600 a year of a small robot's chest cover, please: white, glossy, and the first thing a buyer sees. It also holds the speaker.

It mounts on a flat vertical aluminium frame. Datum: the frame's front face, midway between the hip axes; x across, z up, depth forward.
- M2 nuts behind the frame at x = ±34.7, z = 72.2.
- A steel bar in front of the hip joints, its front face 3.5 mm forward, with M2 threads at x = ±26.5, z = 0. It is 6.6 mm high, and its ends are rounded about the threads.
- The hip joints' hubs and the heads of the frame's screws stand up to 1 mm out of the frame's front face.
- The speaker, 28 mm across, with its centre at z = 15.7. Its two lugs have holes at x = ±17, and their front faces must lie 5.6 mm forward. Sound must get out.

The shoulder brackets turn outside x = ±43, and the chin passes over at z = 85. The robot often falls on its front. Pupils take the cover off with a screwdriver.

A curved, glossy cover with screw bosses and speaker seats is a moulding, even at 600 a year: a formed sheet would need the bosses glued in. I use white ABS with walls of 1.6 mm and 1.5 degrees of draft.

Two flat wings carry a raised shield, which ends below in a round tongue. The shield's face is curved both ways, which stiffens it against a fall. The cover is 85.4 mm wide and its top is at z = 81, inside the shoulders and under the chin.

Four screws hold it from the front. The upper bosses stand on the frame itself. The lower ones end on the steel bar, with a floor of 1.2 mm under the heads, so a short screw reaches the thread. Two small feet hold the wings off the frame. The inside of the wings' lower edge clears the bar's round ends by 0.3 mm; an edge 0.4 mm higher would overlap them by 0.05 mm. The speaker's lugs are screwed to two posts inside, and six slots in front of it let the sound out.

CAD program (FreeCAD, mm):

```python
"""Chest shell. x is across, y the height above the floor (the brief's z = 0 is y = 208.32), z forward from 1 mm in front of the frame."""

import math
import FreeCAD as App
import Part
from FreeCAD import Vector

T = 1.52
CLEAR = 2.2
PILOT = 1.6
NUT_H = 1.6
FAR = 28
HUB_PROUD = 1
SHORT = 17
HOLDER_GAP = 0.3
HOLDER = FAR + HOLDER_GAP + T  # from a hip's roll axis down to the outer face of its servo's bracket
LEG_X = 26.5
HIP_PITCH_Z = 161.5
HIP_ROLL_Z = HIP_PITCH_Z + SHORT + HOLDER
COVER_SCREW_X = 34.7
COVER_SCREW_Z = 280.5
WAIST_X, WAIST_Z = 42.7, 236
BAR_T = 1.9
SPEAKER_Z = 224
SPEAKER_LUG = 17
SPEAKER_SEAT = 4.6
WALL, DRAFT = 1.6, 1.5
CHEST_STANDOFF, CHEST_TOP, CHEST_TOP_X, WING_H, WING_Z, SKIRT_H = HUB_PROUD, 289.3, 37.6, 4.2, 206.1, 3.2  # the wings' lower edge clears the steel bar's round ends by 0.3
SHIELD_FOOT = [(36.6, 296), (36.6, 272), (36, 250), (33.4, 229), (27.5, 211.5), (17, 192.5), (0, 183.5)]
SHIELD_BROW = [(31.2, 296), (31.2, 272), (30.5, 253), (28.3, 238), (23, 225.3), (13, 217.6), (0, 215.3)]
CROWN_H, CROWN_Z, CROWN_ACROSS, CROWN_ALONG = 12.8, 250, 130, 500
TOP_SLOPE, TOP_BLEND = 18, 2.2  # the chest's top falls toward the front, and rolls into the shield
SLOT_W, SLOTS = 1.8, [(2.5, 14.6, 226.5), (2.5, 13.5, 222.2), (1.3, 10.8, 217.9)]  # from x, to x, z
BORE_D, BOSS_OD = 4.4, 7.2  # a sunk screw's well, and its boss


def outline(corners, z, shrink=0.0):
    """Gives a convex, counterclockwise polygon as a wire at z, moved inward by shrink; a corner (x, y, r) is rounded."""
    points = [Vector(c[0], c[1], z) for c in corners]
    count = len(points)
    ways = [(points[(i + 1) % count] - points[i]).normalize() for i in range(count)]
    stops = []
    for i, corner in enumerate(corners):
        before, after = ways[i - 1], ways[i]
        n1, n2 = Vector(-before.y, before.x, 0), Vector(-after.y, after.x, 0)
        p = points[i] + (n1 + n2) * (shrink / (1 + n1.dot(n2)))
        if len(corner) > 2:
            r = corner[2] - shrink
            half = before.getAngle(after) / 2
            reach = r * math.tan(half)
            middle = p + (after - before).normalize() * (r / math.cos(half) - r)
            stops.append((p - before * reach, middle, p + after * reach))
        else:
            stops.append((p, None, p))
    edges = []
    for i, (start, middle, end) in enumerate(stops):
        if middle is not None:
            edges.append(Part.Arc(start, middle, end).toShape())
        edges.append(Part.LineSegment(end, stops[(i + 1) % count][0]).toShape())
    return Part.Wire(edges)


def both_sides(*corners):
    """The corners of an outline that is symmetric about x = 0, from its right half."""
    return list(corners) + [(-c[0], *c[1:]) for c in reversed(corners) if c[0]]


def slot(x0, x1, y, r, z):
    """A slot's outline at z, its round ends centred on x0 and x1."""
    return Part.Wire([
        Part.LineSegment(Vector(x0, y - r, z), Vector(x1, y - r, z)).toShape(),
        Part.Arc(Vector(x1, y - r, z), Vector(x1 + r, y, z), Vector(x1, y + r, z)).toShape(),
        Part.LineSegment(Vector(x1, y + r, z), Vector(x0, y + r, z)).toShape(),
        Part.Arc(Vector(x0, y + r, z), Vector(x0 - r, y, z), Vector(x0, y - r, z)).toShape(),
    ])


def post(at, z0, z1, d0, draft=0.0):
    """Round posts or wells at the spots, d0 across at z0 and narrowing toward z1."""
    height = abs(z1 - z0)
    d1 = d0 - 2 * height * math.tan(math.radians(draft))
    way = Vector(0, 0, 1 if z1 > z0 else -1)
    if draft:
        return [Part.makeCone(d0 / 2, d1 / 2, height, Vector(x, y, z0), way) for x, y in at]
    return [Part.makeCylinder(d0 / 2, height, Vector(x, y, z0), way) for x, y in at]


def pair(x, y):
    return [(x, y), (-x, y)]


COVER_SCREWS = pair(COVER_SCREW_X, COVER_SCREW_Z)


def shield_section(points, z, inset):
    """A U through the points, closed across its top."""
    top, low, wide = points[1][1], points[-1][1], points[0][0]
    half = [Vector(x * (1 - inset / wide), y + inset * max(top - y, 0) / (top - low), z) for x, y in points]
    row = half + [Vector(-p.x, p.y, z) for p in reversed(half[:-1])]
    curve = Part.BSplineCurve()
    curve.interpolate(Points=row, Parameters=[float(i) for i in range(len(row))])
    return Part.Wire([curve.toShape(), Part.LineSegment(row[-1], row[0]).toShape()])


def crown(inset):
    """All that lies behind the shield's face, which is curved both ways."""
    wide, long = 50, 80

    def sag(half, radius, k):
        return half ** 2 / (2 * radius) * (1 if k else -1)

    surface = Part.BezierSurface()
    surface.increase(2, 2)
    for i in (-1, 0, 1):
        for j in (-1, 0, 1):
            z = CROWN_H - inset - sag(wide, CROWN_ACROSS, i) - sag(long, CROWN_ALONG, j)
            surface.setPole(i + 2, j + 2, Vector(i * wide, CROWN_Z + j * long, z))
    return surface.toShape().extrude(Vector(0, 0, -30))


def chest_body(inset=0.0):
    """The chest as a block: two flat wings and the raised shield; with an inset, the room under it."""
    base = -1 if inset else 0

    def lean(z):
        return z * math.tan(math.radians(DRAFT))

    sections = [shield_section(SHIELD_FOOT, base, inset + lean(base)),
                shield_section(SHIELD_FOOT, SKIRT_H - 0.75 * inset, inset + lean(SKIRT_H)),
                shield_section(SHIELD_BROW, CROWN_H + 0.4 - inset, 0.55 * inset)]
    slope = math.radians(TOP_SLOPE)
    normal = Vector(0, math.cos(slope), math.sin(slope))
    above = Part.makeBox(200, 200, 50, Vector(-100, -100, 0))
    above.Placement = App.Placement(Vector(0, CHEST_TOP, 0) - normal * inset, App.Rotation(Vector(0, 0, 1), normal))

    body = Part.makeLoft(sections, True, True).common(crown(inset))
    brow = [e for e in body.Edges if e.Length > 100 and e.CenterOfMass.z > SKIRT_H + 1]
    body = body.makeFillet(3.5 - inset, brow)
    body = body.cut(above)
    top = max(body.Faces, key=lambda f: f.CenterOfMass.y)
    body = body.makeFillet(TOP_BLEND - inset, [e for e in top.Edges if e.CenterOfMass.z > base + 0.1])

    corners = both_sides((0, 197.1 + inset), (WAIST_X - inset, WING_Z + inset, 2.4 - inset), (WAIST_X - inset, WAIST_Z, 30),
                         (CHEST_TOP_X - 0.5 - inset, CHEST_TOP + 5), (0, CHEST_TOP + 5))
    wing_top = WING_H - inset
    wings = Part.makeLoft([outline(corners, base), outline(corners, wing_top, lean(wing_top - base))], True, True)
    return body.fuse(wings).cut(above).removeSplitter()


CHEST_SCREWS = {"top": COVER_SCREWS, "low": pair(LEG_X, HIP_ROLL_Z)}
BAR_FACE = NUT_H + BAR_T - CHEST_STANDOFF
CHEST_SEAT = {"top": 1.4, "low": BAR_FACE + 1.2}  # under the screw heads
CHEST_FEET, FOOT_D = pair(38, 214), 1.8  # the wings stand on the front frame


def chest_openings():
    """Speaker slots and the wells of the four screws."""
    openings = []
    r = (SLOT_W - 0.1) / 2
    wider = r + CROWN_H * math.tan(math.radians(DRAFT))
    z0 = SPEAKER_SEAT + 1
    for x0, x1, z in SLOTS:
        for a, b in ((x0 + r, x1 - r), (r - x1, -x0 - r)):
            openings.append(Part.makeLoft([slot(a, b, z, r, z0), slot(a, b, z, wider, z0 + CROWN_H)], True, True))
    for where, under in (("top", -CHEST_STANDOFF), ("low", BAR_FACE)):
        openings += post(CHEST_SCREWS[where], CHEST_SEAT[where], CROWN_H, BORE_D, -DRAFT)
        openings += post(CHEST_SCREWS[where], under, CHEST_SEAT[where], CLEAR)
    return openings


def chest_room():
    """The hollow of the chest, round the bosses of its four screws and of the speaker, with their holes."""
    bosses = post(CHEST_SCREWS["top"], -2, CROWN_H, BOSS_OD - 1.4, -4)
    bosses += post(CHEST_SCREWS["low"], BAR_FACE, CROWN_H, BOSS_OD, -DRAFT)
    bosses += post(CHEST_FEET, WING_H, -2, FOOT_D, DRAFT)
    bosses += post(pair(SPEAKER_LUG, SPEAKER_Z), SPEAKER_SEAT, CROWN_H, 4.4, -DRAFT)
    holes = post(pair(SPEAKER_LUG, SPEAKER_Z), SPEAKER_SEAT, SPEAKER_SEAT + 5.2, PILOT + 0.05, 0.5)
    return chest_body(WALL).cut(bosses).fuse(holes)


def chest_block():
    """The chest before it is hollowed, with the four feet that stand on the front frame."""
    feet = post(CHEST_SCREWS["top"], 0, -CHEST_STANDOFF, 5, DRAFT)
    feet += post(CHEST_FEET, WING_H - 1, -CHEST_STANDOFF, FOOT_D + 0.5)
    return chest_body().fuse(feet)


result = chest_block().cut(chest_room()).cut(chest_openings()).removeSplitter()
Part.show(result)
```
